- Closes the rear service opening of a robot's bell-shaped skirt. Behind it are lead batteries and, above them at a height of 315 mm, warm circuit boards that need air.
- Opening: 200 mm wide, 300 mm high, centred 263 mm above the floor.
- The skirt is round about the robot's upright axis: radius 300 mm at a height of 100, 292 at 187 and 244 at 425.
- Six M4 threaded inserts in the skirt, 112 mm each side of the middle, at heights of 133, 263 and 393 mm. Their heads stand 1 mm proud.
- A foam seal, 6 mm wide and 1.5 mm thick, surrounds the opening and must be squeezed by about a quarter.
- Fitters remove it often; floors are mopped. One for each of 150 robots a year.

A shallow, doubly curved panel with no undercut is a natural thermoforming: one simple tool, and ABS that takes the skirt's paint.

The inner face follows the skirt at a distance of 1.1 mm. That clears the insert heads and presses the 1.5 mm foam by 27%. The wall is 2.5 mm. The cover is 248 mm wide and 324 mm high, so it laps the opening by 24 mm at the sides, where the screws are, and by 12 mm at top and bottom, where only the seal has to be covered.

Three 4.5 mm holes a side, 130 mm apart, hold it down along the foam. The vents are 27 holes of 6 mm in three rows, 350 to 380 mm above the floor. They sit just above the boards, where warm air collects, and well above mop splashes.

The model, in FreeCAD:

```python
"""Service cover."""

import math

import FreeCAD as App
import Part
from FreeCAD import Vector

BELLY_Z, BELLY_R = 100, 300
BELL_ARCS = [(500, 10), (4400, 7), (520, 20)]  # radius and turn of each arc, from the belly up
HATCH_W = 200
HATCH_H = 300
HATCH_Z = 263
COVER_WALL, COVER_LAP, COVER_GAP, COVER_PITCH = 2.5, 24, 1.1, 130  # three screws a side keep it down on its seal
VENT_ZS = (350, 365, 380)


def bell_at(z):
    """The skirt's radius and its lean at a height above the belly."""
    r, low, lean = BELLY_R, BELLY_Z, 0
    for radius, turn in BELL_ARCS:
        end = min(lean + math.radians(turn), math.asin(min(math.sin(lean) + (z - low) / radius, 1)))
        r, low, lean = r - radius * (math.cos(lean) - math.cos(end)), low + radius * (math.sin(end) - math.sin(lean)), end
    return r, lean


def on_skirt(angle, z, out=0):
    """A place on the skirt with its z pointing out; the angle counts from the front toward the left."""
    r, lean = bell_at(z)
    turn = App.Rotation(Vector(0, 0, 1), angle)
    normal = turn.multVec(Vector(0, -math.cos(lean), math.sin(lean)))
    return turn.multVec(Vector(0, -r, z)) + normal * out, normal


def bell_arcs(out):
    """The skirt's arcs in the XZ plane, moved out from its surface."""
    arcs = []
    start, lean = Vector(BELLY_R + out, 0, BELLY_Z), 0
    for radius, turn in BELL_ARCS:
        r, sweep = radius + out, math.radians(turn)
        centre = start - Vector(math.cos(lean), 0, math.sin(lean)) * r
        middle, end = [centre + Vector(math.cos(a), 0, math.sin(a)) * r for a in (lean + sweep / 2, lean + sweep)]
        arcs.append(Part.Arc(start, middle, end))
        start, lean = end, lean + sweep
    return arcs


def skirt_wall(inside, outside):
    """The back half of a wall that follows the skirt between two distances from its surface."""
    inner, outer = bell_arcs(inside), bell_arcs(outside)
    top = Part.LineSegment(inner[-1].EndPoint, outer[-1].EndPoint)
    bottom = Part.LineSegment(outer[0].StartPoint, inner[0].StartPoint)
    outline = [*inner, top, *reversed(outer), bottom]
    section = Part.Face(Part.Wire([curve.toShape() for curve in outline]))
    return section.revolve(Vector(0, 0, 0), Vector(0, 0, 1), 180)


def pierce(body, holes):
    """Drills each (place, diameter, depth) down its place's z, through a wall that may be curved."""
    drills = [Part.makeCylinder(d / 2, 2 * depth, point - normal * depth, normal) for (point, normal), d, depth in holes]
    return body.cut(drills)


def cover_bolts(out=0):
    spots = [(s * (HATCH_W + COVER_LAP) / 2, HATCH_Z + k * COVER_PITCH) for s in (1, -1) for k in (1, 0, -1)]
    return [on_skirt(180 + math.degrees(math.asin(x / bell_at(z)[0])), z, out) for x, z in spots]


def cover_holes():
    top = COVER_GAP + COVER_WALL
    vents = [(on_skirt(180 + 3 * k, z, top), 6, 5) for k in range(-4, 5) for z in VENT_ZS]
    return [*[(place, 4.5, 5) for place in cover_bolts(top)], *vents]


width, height = HATCH_W + 2 * COVER_LAP, HATCH_H + COVER_LAP
cover = skirt_wall(COVER_GAP, COVER_GAP + COVER_WALL)
cover = cover.common(Part.makeBox(width, BELLY_R, height, Vector(-width / 2, BELLY_R / 2, HATCH_Z - height / 2)))
cover = pierce(cover, cover_holes())

result = cover
Part.show(result)
```
